Each of a gripper's three jaws (1,800 a year) slides 3.175 mm outward in a greased, hard-anodised T-slot and carries a finger that takes 491 N outward, 60.3 mm above its seat. From the slot's floor and the centreline, jaws closed: the foot space is 18 × 4 mm with 0.8 mm root radii in its upper corners only, the neck 10 mm wide with 0.8 mm chamfers where it meets the foot space, the housing's top at 15 mm and wall 42.85 mm out; a ring lies above 12.5 mm, out to 17.2 mm. A wedge drives the jaw by a T-rib, 6.2 × 2.6 mm on a 2.4 mm web 3.4 mm high, from -5.8 to 6.7 mm height, leaning inward 30.5° from vertical, its outer face 19.1 mm out at the floor; the jaw must enter from outside while the wedge stands 15 mm higher. Fingers need two 1/8 in dowels 15.875 mm apart, 6.35 mm proud, and a #10-32 thread midway.

The finger's moment goes through the foot, so the foot is as long as the room allows: its shoulders bear over 27 mm, on strips 2.3 mm wide at both ends; along 15 mm between them the grease pockets leave 0.7 mm of that width. The jaw is milled from 16MnCr5 bar, case-hardened, and ground to its own slot with 0.03 mm of play.

- The inner end slants with the wedge and holds a T-slot for the rib, with 0.05 mm of play between the flanks.
- The slot's lips end 8 mm up. The raised rib's toe stands at 9.2 mm, so they pass under it on assembly.
- A step at 12.4 mm lets the nose run under the ring.
- Chamfers of 0.8 mm clear the slot's root radii. Run-outs of 20° at both ends keep sharp edges off the coating, and shallow pockets hold grease.
- The seat stands 0.8 mm above the housing, so fingers don't rub on it. Its dowel holes are ground for a 0.015 mm press fit.

The part in build123d (millimetres):

```python
"""Jaw. T-section slide; x is the distance from the centreline when closed, z = 0 the floor of its slot."""

from math import cos, radians, sin, tan
from build123d import *

LEAD = 0.5  # lead-in chamfer
DRILL_POINT = 140
RAMP_ANGLE = 30.5  # from the centreline
RAMP_PLAY = 0.05  # of each rib between the ground flanks of its jaw
TOP_Z = 64.3
NECK_W, FOOT_W, FOOT_H, SLOT_Z = 10, 18, 4, 49.3
LEDGE_FILLET = 0.8  # in the roots of the ledges, which carry the fingers' moment at every grip
UNF10_D = 4.826
UNF10_DRILL = 4.1
RING_T = 2.5
RAMP_R = 19.1  # where the rib's outer face crosses the slot floor, jaws closed
RIB_W, RIB_T, WEB_W, WEB_H = 6.2, 2.6, 2.4, 3.4
ROOT_FILLET = 0.4  # in the roots of the T-ribs, the T-slots and the jaws' steps
RIB_SIDE_PLAY, NOSE_GAP = 2 * ROOT_FILLET, 0.3
JAW_PROUD = 0.8
JAW_STEP_R, JAW_END_R = 17.5, 38.9
JAW_PLAY, FOOT_SIDE_PLAY, JAW_ROOT_FILLET = 0.03, 0.2, 0.8  # each jaw is ground to suit its finished slot
SHOULDER_CHAMFER = LEDGE_FILLET  # clears the root radius of the body's ledges
JAW_TIP_R, JAW_RING_GAP = 8.5, 0.1  # the nose runs under the shield ring, which laps its T-slot by 1.8 when open
LIP_H, LIP_STEP_R = 8, 12.1  # the T-slot's lips end below its floor, which is the jaw's stop on the raised rib
FOOT_LEAD, FOOT_LEAD_ANGLE = 0.9, 20  # ground run-outs at both ends of sole and shoulders
GREASE_D, GREASE_DEPTH, GREASE_Y, GREASE_RADII = 3.175, 0.3, 7.4, (17, 32)  # pockets in sole and shoulders
FINGER_R, DOWEL_PITCH = 28.2, 15.875
FINGER_THREAD, FINGER_DEPTH = 8, 10.4
DOWEL_D, DOWEL_L, DOWEL_PROUD, DOWEL_PRESS = 3.18, 12.7, 6.35, 0.015  # ASME B18.8.2, 1/8 x 1/2 in
DOWEL_DRILL, DOWEL_SUMP = 2.9, 1  # the pilot hole goes on below each pin
RING_Z = TOP_Z - RING_T
JAW_H = TOP_Z + JAW_PROUD - SLOT_Z
JAW_NOSE_H = RING_Z - JAW_RING_GAP - SLOT_Z
DOWEL_RADII = (FINGER_R - DOWEL_PITCH / 2, FINGER_R + DOWEL_PITCH / 2)
UPRIGHT = (Align.CENTER, Align.MIN)


def polar(radius, angle):
    return radius * cos(radians(angle)), radius * sin(radians(angle))


def ramp_plane(z, angle=0):
    """The section plane of a ramp that crosses the slot floor at height z: y points out of the rib's outer face."""
    along = (*polar(-sin(radians(RAMP_ANGLE)), angle), cos(radians(RAMP_ANGLE)))
    return Plane((*polar(RAMP_R, angle), z), x_dir=(*polar(1, angle - 90), 0), z_dir=along)


def ramp_r(z, depth=0):
    """The radius of a face that lies this deep behind the rib's outer face, at height z above the slot floor."""
    return RAMP_R - depth / cos(radians(RAMP_ANGLE)) - z * tan(radians(RAMP_ANGLE))


def foot_leads(z):
    """Where the two run-outs begin, on the face of the jaw's foot that lies at height z."""
    return ramp_r(z, RIB_T + WEB_H - NOSE_GAP) + FOOT_LEAD, JAW_END_R - FOOT_LEAD


def drilled(d, depth, mouth_d=0, mouth_depth=0):
    """A blind hole down from z = 0 with its drill point; its first part is tapped or ground to mouth_d."""
    point = d / 2 / tan(radians(DRILL_POINT / 2))
    mouth = [(mouth_d / 2, 0), (mouth_d / 2, -mouth_depth), (d / 2, -mouth_depth)] if mouth_d else [(d / 2, 0)]
    with BuildPart(mode=Mode.PRIVATE) as hole:
        with BuildSketch(Plane.XZ):
            Polygon((0, 0), *mouth, (d / 2, -depth), (0, -depth - point), align=None)
        revolve(axis=Axis.Z)
    return hole.part


dowel_seat = DOWEL_L - DOWEL_PROUD
dowel_hole = drilled(DOWEL_DRILL, dowel_seat + DOWEL_SUMP, DOWEL_D - DOWEL_PRESS, dowel_seat)
finger_hole = drilled(UNF10_DRILL, FINGER_DEPTH, UNF10_D, FINGER_THREAD)
sole, shoulder, shelf = JAW_PLAY / 2, FOOT_H - JAW_PLAY / 2, (NECK_W - JAW_PLAY) / 2 + JAW_ROOT_FILLET
with BuildPart(mode=Mode.PRIVATE) as grease_pocket:
    with BuildSketch():
        SlotCenterPoint((sum(GREASE_RADII) / 2, 0), (GREASE_RADII[1], 0), GREASE_D)
        split(bisect_by=Plane.XZ)
    revolve(axis=Axis.X)
with BuildPart() as jaw:
    with BuildSketch(Plane.YZ.offset(JAW_TIP_R)) as section:
        with Locations((0, JAW_PLAY / 2)):
            Rectangle(FOOT_W - FOOT_SIDE_PLAY, FOOT_H - JAW_PLAY, align=UPRIGHT)
            Rectangle(NECK_W - JAW_PLAY, JAW_H - JAW_PLAY / 2, align=UPRIGHT)
        fillet(section.vertices().group_by(Axis.Y)[1].sort_by(Axis.X)[1:3], JAW_ROOT_FILLET)
        chamfer(section.vertices().group_by(Axis.Y)[1].sort_by(Axis.X)[::3], SHOULDER_CHAMFER)
    extrude(amount=JAW_END_R - JAW_TIP_R)
    # Step that runs under the shield ring, and the lower one that passes under the raised wedge's toe
    with BuildSketch(Plane.XZ):
        with Locations((JAW_STEP_R, JAW_NOSE_H), (LIP_STEP_R, LIP_H)):
            RectangleRounded(JAW_STEP_R, JAW_H, ROOT_FILLET, align=(Align.MAX, Align.MIN))
    extrude(amount=FOOT_W, both=True, mode=Mode.SUBTRACT)
    # Slanted nose with the T-slot for the wedge's rib
    with BuildSketch(ramp_plane(0)):
        with Locations((0, RAMP_PLAY / 2)):
            RectangleRounded(RIB_W + RIB_SIDE_PLAY, RIB_T + RAMP_PLAY, ROOT_FILLET, align=(Align.CENTER, Align.MAX))
            Rectangle(WEB_W + RIB_SIDE_PLAY, RIB_T + WEB_H, align=(Align.CENTER, Align.MAX))
        with Locations((0, NOSE_GAP - RIB_T - WEB_H)):
            Rectangle(2 * FOOT_W, JAW_H, align=(Align.CENTER, Align.MAX))
    extrude(amount=2 * JAW_H, both=True, mode=Mode.SUBTRACT)
    # Lead-in at the tip
    with BuildSketch():
        with Locations(*[(JAW_TIP_R, side * (NECK_W - JAW_PLAY) / 2) for side in (1, -1)]):
            RegularPolygon(LEAD, 4)
    extrude(amount=JAW_H, mode=Mode.SUBTRACT)
    # Run-outs keep the foot's ends off the guide and lead it into the slot
    for z, inward, widths in ((sole, 1, [(-FOOT_W, FOOT_W)]), (shoulder, -1, [(-FOOT_W, -shelf), (shelf, FOOT_W)])):
        for y0, y1 in widths:
            with BuildSketch(Plane.XZ.offset(y0)):
                for x, reach in zip(foot_leads(z), (-2 * FOOT_LEAD, 2 * FOOT_LEAD)):
                    Polygon((x, z), (x + reach, z), (x + reach, z + inward * abs(reach) * tan(radians(FOOT_LEAD_ANGLE))), align=None)
            extrude(amount=y1 - y0, dir=(0, -1, 0), mode=Mode.SUBTRACT)
    # Grease pockets
    proud = GREASE_D / 2 - GREASE_DEPTH
    with Locations(*[(0, y, z) for y in (GREASE_Y, -GREASE_Y) for z in (sole - proud, shoulder + proud)]):
        add(grease_pocket.part, mode=Mode.SUBTRACT)
    # Finger seat: two 1/8 in dowels and a #10-32 thread
    with Locations(*[(r, 0, JAW_H) for r in DOWEL_RADII]):
        add(dowel_hole, mode=Mode.SUBTRACT)
    with Locations((FINGER_R, 0, JAW_H)):
        add(finger_hole, mode=Mode.SUBTRACT)

result = jaw.part
```
